A joystick's shaft needs something to swing on. Measure all heights from the centre of the swing.

The shaft has a 6.4 mm stem, with an 8 mm shoulder that presses down at +1 mm. The nylon socket is a hollow of 7.15 mm radius, ending in a 10 mm hole whose rim lies at -4.9 mm; that rim should carry the weight. A spring seat rides on the stem, its upper face at -6.5 mm at rest.

The shaft leans 8 degrees to each side and 11 degrees into the corners. A spring holds it down with 10 N all the time. A rough player can add about 325 N sideways. The joint is greased once, at assembly, and must stay smooth; 50,000 a year.

A ball resting on a 10 mm rim 4.9 mm below its centre has a radius of 7 mm. That leaves 0.15 mm to the hollow around it, so it sits on the rim and doesn't wedge.

Acetal slides well on nylon, and an injection mould gives the ball and its bore in one shot. The bore is 6.5 mm, 0.1 mm over the stem.

The top is cut flat at +1 mm for the shoulder. The bottom is cut at -5.8 mm, 0.7 mm short of the spring seat. That cut's edge lies 34 degrees from the axis; leaning 11 degrees brings it to 45, just inside the rim's contact at 45.6 degrees, so the ball always rides on its round surface.

The mould parts at the equator. A flat sunk 0.3 mm into one side takes the gate, so its scar can't scrape the socket.

The model, in CadQuery:

```python
"""Pivot."""

import cadquery as cq

PIVOT_R = 7
PIVOT_TOP = 1
ROCK_Z = -6.5
BORE = 6.5

top = cq.Workplane("XY", origin=(0, 0, PIVOT_TOP))

pivot = (
    cq.Workplane("XY")
    .sphere(PIVOT_R)
    .intersect(top.rect(20, 20).extrude(ROCK_Z + 0.7 - PIVOT_TOP))
    # a flat keeps the gate's scar off the socket
    .cut(top.center(PIVOT_R, 0).rect(0.6, PIVOT_R).extrude(ROCK_Z - PIVOT_TOP))
    .cut(top.circle(BORE / 2).extrude(ROCK_Z - PIVOT_TOP))
)

result = pivot
```
